A corrugated hose runs along the outside of a robot arm, held by six two-part clamps. This is the lower half, between arm and hose.

- Hose: 66 mm outside diameter, its axis 42 mm above the mounting face.
- Mounting face: flat, 44 mm along the hose and 118 mm across it, with two M6 threads 94 mm apart, one on each side.
- Upper half: meets this piece at the height of the hose's axis. Its ears are 10 mm thick, and the same two screws pass through both halves.
- The hose tugs with up to 100 N whenever the arm swings, and must not be cut or chafed.
- The screws must stay tight for years.
- 120 a year, without a mould.

120 pieces a year and no mould point to powder-printed PA12. It is tough, kind to the hose, and needs no draft.

The body is a plain block, 36 x 110 x 42 mm, so it sits inside the mounting face all round. Half of a 66 mm bore is sunk into its top, which leaves 9 mm under the hose. Both ends of the bore are chamfered 1.5 mm, so that no edge works into the corrugations as the hose bends.

Nylon creeps under a screw's steady pressure, and the screws would go slack. So the holes are 8 mm and take pressed-in steel sleeves, 52 mm long, that reach through this half and the upper one's ears. The screws then clamp steel on the arm. The outer corners are rounded to 6 mm.

A smooth bore as wide as the hose would not hold it against its 100 N tug: the sleeves keep the halves from closing any further, so the hose could slide and chafe. So a rib runs round the middle of the bore, 2 mm high and 2 mm wide with a rounded crest, and sits in a groove of the hose. It is 104 mm long at its root. Spread along it, 100 N at the crest bend it with 100 x 2 / (104 x 2² / 6) = 3 MPa, and printed PA12 bears over 40.

The hose must have ring grooves, not a spiral one, at least 2.5 mm wide and deep. The upper half's designer is asked for the same rib at the same place, so that the hose can't lift off this one.

The part in CadQuery (millimetres):

```python
"""Hose saddle."""

import cadquery as cq

HOSE_D = 66
SLEEVE_D = 8
RIB = (2, 2, 0.8)  # sits in a groove of the hose: height, width, rounding of its crest

d, high, long = HOSE_D, 42, 36
reach = d / 2 + 22
lead = 1.5
clamp_screws = [(0, -d / 2 - 14), (0, d / 2 + 14)]

half = (
    cq.Workplane("XY")
    .box(long, 2 * reach, high, centered=(True, True, False))
    .edges("|Z")
    .fillet(6)
)

rib_high, rib_wide, crest = RIB
bore = (
    cq.Workplane("XY", origin=(0, 0, high))
    .moveTo(-long / 2, 0)
    .lineTo(-long / 2, d / 2 + lead)
    .lineTo(-long / 2 + lead, d / 2)
    .lineTo(-rib_wide / 2, d / 2)
    .lineTo(-rib_wide / 2, d / 2 - rib_high + crest)
    .tangentArcPoint((crest, -crest))
    .lineTo(rib_wide / 2 - crest, d / 2 - rib_high)
    .tangentArcPoint((crest, crest))
    .lineTo(rib_wide / 2, d / 2)
    .lineTo(long / 2 - lead, d / 2)
    .lineTo(long / 2, d / 2 + lead)
    .lineTo(long / 2, 0)
    .close()
    .revolve(360, (0, 0, 0), (1, 0, 0))
)
half = half.cut(bore)  # the cut leaves the rib standing

screws = cq.Workplane("XY").pushPoints(clamp_screws).circle(SLEEVE_D / 2).extrude(high)

result = half.cut(screws)
```
